Needed: 1,000 pistons a year for a double-acting air cylinder with a 16 mm bore, working at up to 6 bar and proved at 8.

The datum is the piston's rear face. The 6 mm rod ends in a spigot 5.77 mm across, whose end lies 3.4 mm ahead of the datum. An M3 screw from the rear pulls it in, and anaerobic compound round the spigot seals the screw's hole between the two chambers. The same screw clamps a stop plate, 15.6 mm across, whose hub is 8.95 mm across and reaches 1.9 mm into the piston.

The piston also carries a split guide band 16 x 14 x 4, a seal 16 x 11 x 1.8, a ring magnet 12 x 6 x 3 for switches outside the barrel, and a bumper 12 x 9 x 1 in front. The bumper's front must lie 15.9 mm ahead of the datum.

The band takes 90 N sideways; keep it far from the rod's other bearing, in front.

Since the magnet has to act through the piston's wall, carbon steel is out. I turn the piston from aluminium, with the band's seat, seal groove and rod socket cut in one chucking so that they run true.

The band sits at the very rear, which gives the longest distance to the front bearing. Its seat is open behind, and the stop plate closes it. The body is 15.6 mm across, 0.2 mm clear of the bore on each side, so the band carries the load and not the metal.

The rod's socket is 5.8 mm across and 8.5 mm deep. A web of 1.5 mm is left between it and the hub's socket, and the screw clamps rod, web and plate together.

The front pocket is 12.2 mm across and 3.3 mm deep. It takes the magnet and the first 0.3 mm of the bumper, so 0.7 mm of rubber stands proud of the 15.2 mm long piston.

The part in FreeCAD (millimetres):

```python
"""Piston."""

import math
import FreeCAD as App
import Part
from FreeCAD import Vector

ANGLE = 30  # the cylinder drives a gripper's needles, at this angle to its contact face
SIN = math.sin(math.radians(ANGLE))
STROKE = 6  # depth of the tips below the face, in the deepest of the three versions
FULL_OUT = round(STROKE / SIN, 1)
SUNK = 1  # withdrawn tips lie this far inside their holes
TRAVEL = FULL_OUT + SUNK
MOUTH, SMALL_EDGE = 0.3, 0.2  # chamfers at holes and on small edges
M3_CLEAR = 3.4
PILOT_L = 9.5
BARREL_L = 33.5
BORE, FLOOR_T = 16, 1.5
FLOOR = FLOOR_T - PILOT_L
CLIP_LAND = 1.2
CLIP_T = 1
CLIP_AT = BARREL_L - CLIP_LAND - CLIP_T
BUSH_SEAT = 4.1
ROD_GLAND_W = 2.8
ROD_GLAND_WALL = 0.7
ROD_GLAND_AT = BUSH_SEAT + ROD_GLAND_WALL
COLLAR_L = ROD_GLAND_AT + ROD_GLAND_W + ROD_GLAND_WALL
COLLAR_AT = CLIP_AT - COLLAR_L
BUMPER_T = 1
BUMPER_SUNK = 0.3
SPACER_T = 1  # the stop plate; 5 thick goes with STROKE = 4, and 8 thick with 2.5, each with a longer screw and the same piston
SPACER_AT = FLOOR + BUMPER_T
HUB_SOCKET = 9
HUB_L = 2
SPACER_GAP = 0.1
PISTON_AT = SPACER_AT + SPACER_T + SPACER_GAP
PISTON_D, PISTON_L = 15.6, COLLAR_AT - TRAVEL - (BUMPER_T - BUMPER_SUNK) - PISTON_AT
BAND_T = 1
BAND_W = 4
PISTON_SEAL_BORE = 11
PISTON_GLAND_AT, PISTON_GLAND_W = 5.2, 2.2
MAGNET_D = 12
MAGNET_T = 3
MAGNET_PLAY = 0.2
MAGNET_AT = PISTON_L - BUMPER_SUNK - MAGNET_T
SOCKET_D, ROD_AT = 5.8, 3.4  # the rod's socket and its floor


def turned(*outline):
    """The solid of a half section, given as (radius, z)."""
    points = [Vector(r, 0, z) for r, z in outline]
    face = Part.Face(Part.makePolygon(points + points[:1]))
    return face.revolve(Vector(0, 0, 0), Vector(0, 0, 1), 360)


band_r = BORE / 2 - BAND_T
pocket_r = (MAGNET_D + MAGNET_PLAY) / 2
hub_depth = HUB_L - SPACER_GAP

piston = turned(
    (band_r - SMALL_EDGE, 0),
    (band_r, SMALL_EDGE),
    (band_r, BAND_W),
    (PISTON_D / 2, BAND_W),
    (PISTON_D / 2, PISTON_GLAND_AT),
    (PISTON_SEAL_BORE / 2, PISTON_GLAND_AT),
    (PISTON_SEAL_BORE / 2, PISTON_GLAND_AT + PISTON_GLAND_W),
    (PISTON_D / 2, PISTON_GLAND_AT + PISTON_GLAND_W),
    (PISTON_D / 2, PISTON_L - MOUTH),
    (PISTON_D / 2 - MOUTH, PISTON_L),
    # front: the pocket for magnet and bumper, and the rod's socket
    (pocket_r + SMALL_EDGE, PISTON_L),
    (pocket_r, PISTON_L - SMALL_EDGE),
    (pocket_r, MAGNET_AT),
    (SOCKET_D / 2 + MOUTH, MAGNET_AT),
    (SOCKET_D / 2, MAGNET_AT - MOUTH),
    (SOCKET_D / 2, ROD_AT),
    (M3_CLEAR / 2, ROD_AT),
    # rear: the socket for the stop plate's hub
    (M3_CLEAR / 2, hub_depth),
    (HUB_SOCKET / 2, hub_depth),
    (HUB_SOCKET / 2, MOUTH),
    (HUB_SOCKET / 2 + MOUTH, 0),
)

result = piston
Part.show(result)
```
